The front half of a robotic upper arm's cover hides the elbow servo and its wiring and should look like an adult's arm, about 100 mm wide. Measured from the elbow's axis, with x forward and z up: a support offers a flat face at x = 38, from z = 70 to 96 and 24 mm wide, with M2 threads at z = 82, 5 mm to each side; the rear half ends at x = −2; a bearing of 80 mm diameter round the arm's centre line sits at z = 109 and must stay inside; and the forearm, raised by 20°, brings its top to x = 31, z = 53 and to x = 42, z = 60. It is taken off for service, must bear a hand's push of 20 N at its rim, and is needed five times a year.

A free-form cover at five a year is a case for filament printing, here in PLA with a 2.4 mm wall, standing on its upper rim. Its sections grow deeper upward, and at the rim, 127 mm above the elbow, the front lies 66 mm out. That clears the 80 mm bearing and leaves room for cable loops.

The lower edge follows the forearm's swing. It starts at z = 2 at the sides and climbs to about 74 mm in front, above both points that the raised forearm reaches. An elliptical cut blunts the edge where the opening would run out thin through the sloping wall.

Behind the front wall a solid pad, 20 mm wide, reaches back to the support's face, so two M2 screws hold the whole cover. They clamp 7 mm of plastic, and their heads lie sunk below the surface. In the print, the pad's upper face starts in mid-air and juts up to 12 mm from the wall, so it needs support from the bed. The side edges stop at x = 2, 4 mm from the rear half, so the two need not match.

CAD program (CadQuery, mm):

```python
"""Upper shell front. side: 1 in front, -1 behind."""

import math
import cadquery as cq

BOTH = (-1, 1)
Z = cq.Vector(0, 0, 1)
CLEAR = {1.6: 1.8, 2: 2.4, 2.5: 2.9, 3: 3.4, 4: 4.5, 6: 6.6}  # ISO 273
ARM_HEAD = (38, 82)
ARM_PAD = (70, 96)
SHELL_WALL, SHELL_PAIR, SHELL_BORE = 2.4, 5, 4.4
UPWARD = cq.Plane(origin=(0, 0, 0), xDir=(0, 0, 1), normal=(-1, 0, 0))  # the upper arm's rows rise, and their z points back
UPPER_ROWS = [(-10, -48, 51, -33, 34, (2.6, 2.2), -4), (20, -47, 48, -36, 38, (2.5, 2.1), -4), (57, -46, 44, -42, 42, (2.3, 1.9), -4),
              (89, -46, 47, -50, 45, (2.2, 1.8), -4), (110, -47, 49, -58, 47, (2.2, 1.8), -4), (127, -47, 50, -66, 48, (2.2, 1.7), -4)]
UPPER_FRONT = [(2, 2), (4, 2), (5, 14), (7, 24), (12, 34), (25, 51), (50, 78), (90, 78), (90, 140), (2, 140)]
UPPER_REAR = [(-2, -7), (-2, 140), (-70, 140), (-70, 62), (-7, -7)]
UPPER_LIP = (10, -1, 61.5, 44)


def outline_at(x, y0, y1, z0, z1, n, mid):
    """The outline across X at x: y0 to y1 wide at height mid, z0 to z1 high. n: 2 an ellipse, 3 full, 6 nearly square; (above, below)."""
    y, half, edges = (y0 + y1) / 2, (y1 - y0) / 2, []
    for high, power in zip((z1 - mid, z0 - mid), n):
        turns = [k * math.pi / 400 for k in range(401)]
        rise = [abs(math.sin(t)) ** (2 / power) if 0 < k < 400 else 0 for k, t in enumerate(turns)]
        fine = [cq.Vector(x, y + half * math.copysign(abs(math.cos(t)) ** (2 / power), math.cos(t)), mid + high * r) for t, r in zip(turns, rise)]
        run = [0]
        for a, b in zip(fine, fine[1:]):
            run.append(run[-1] + (b - a).Length)
        points, i = [fine[0]], 0
        for k in range(1, 12):
            s = run[-1] * k / 12
            while run[i + 1] <= s:
                i += 1
            points.append(fine[i] + (fine[i + 1] - fine[i]) * ((s - run[i]) / (run[i + 1] - run[i])))
        points.append(fine[-1])
        ways = [Z * math.copysign(run[-1] / 12, sense * high) for sense in (1, -1)]
        edges.append(cq.Edge.makeSpline(points, tangents=ways, parameters=list(range(13)), scale=False))
    return cq.Wire.assembleEdges(edges)


def even(rows):
    """Rows at even steps, on curves that pass through the given ones and never overshoot them: a loft through uneven sections bulges."""
    flat = [(*r[:5], *r[5], r[6]) for r in rows]
    steps = [math.hypot(b[0] - a[0], max(abs(v - u) for u, v in zip(a[1:5], b[1:5]))) for a, b in zip(flat, flat[1:])]
    rates = [[(v - u) / h for u, v in zip(a, b)] for a, b, h in zip(flat, flat[1:], steps)]
    slopes = [rates[0], *([2 * p * q / (p + q) if p * q > 0 else 0 for p, q in zip(a, b)] for a, b in zip(rates, rates[1:])), rates[-1]]
    out, count = [], min(max(round(sum(steps) / 15), 20), 40)
    for i in range(count):
        s, k = i * sum(steps) / (count - 1), 0
        while k < len(steps) - 1 and s > steps[k]:
            s, k = s - steps[k], k + 1
        t, h = s / steps[k], steps[k]
        r = [(1 + 2 * t) * (1 - t) ** 2 * a + t * (1 - t) ** 2 * h * p + t * t * (3 - 2 * t) * b + t * t * (t - 1) * h * q
             for a, b, p, q in zip(flat[k], flat[k + 1], slopes[k], slopes[k + 1])]
        out.append((*r[:5], (r[5], r[6]), r[7]))
    return out


def laid(rows, wall, past):
    if wall:
        def slope(k, i):
            a, b = rows[max(k - 1, 0)], rows[min(k + 1, len(rows) - 1)]
            return (b[i] - a[i]) / (b[0] - a[0])

        inner = [(r[0], *(r[i] + wall * math.hypot(1, slope(k, i)) * (1 if i % 2 else -1) for i in range(1, 5)), *r[5:]) for k, r in enumerate(rows)]
        inner[0] = (inner[0][0] - past, *inner[0][1:])
        inner[-1] = (inner[-1][0] + past, *inner[-1][1:])
        return even(inner)
    return even(rows)


def body(rows, wall=0.0, at=cq.Plane.XY()):
    """A smooth solid along X through rows. With wall: the room inside."""
    wires = [outline_at(*r).moved(cq.Location(at)) for r in laid(rows, wall, 1.0)]
    return cq.Workplane(obj=cq.Solid.makeLoft(wires))


side = 1

x, z = ARM_HEAD
pad = cq.Workplane(origin=(side * (x + 80) / 2, 0, sum(ARM_PAD) / 2)).box(80 - x, 20, ARM_PAD[1] - ARM_PAD[0])
room = body(UPPER_ROWS, SHELL_WALL, at=UPWARD).cut(pad)

half = cq.Workplane("XZ").polyline(UPPER_FRONT if side > 0 else UPPER_REAR).close().extrude(70, both=True)
part = body(UPPER_ROWS, at=UPWARD).cut(room).intersect(half)

if side > 0:
    # Leaves a land of about 1 where the elbow opening runs out slantwise through the wall.
    along, across, long, wide = UPPER_LIP
    part = part.cut(cq.Workplane(UPWARD).moveTo(along, across).ellipse(long, wide).extrude(70, both=True))

seat = 5 + 2 * side
screws = [(s * SHELL_PAIR, 0) for s in BOTH]
part = part.cut(cq.Workplane("YZ", origin=(side * x, 0, z)).pushPoints(screws).circle(CLEAR[2] / 2).extrude(side * seat))
part = part.cut(cq.Workplane("YZ", origin=(side * (x + seat), 0, z)).pushPoints(screws).circle(SHELL_BORE / 2).extrude(side * 20))

result = part
```
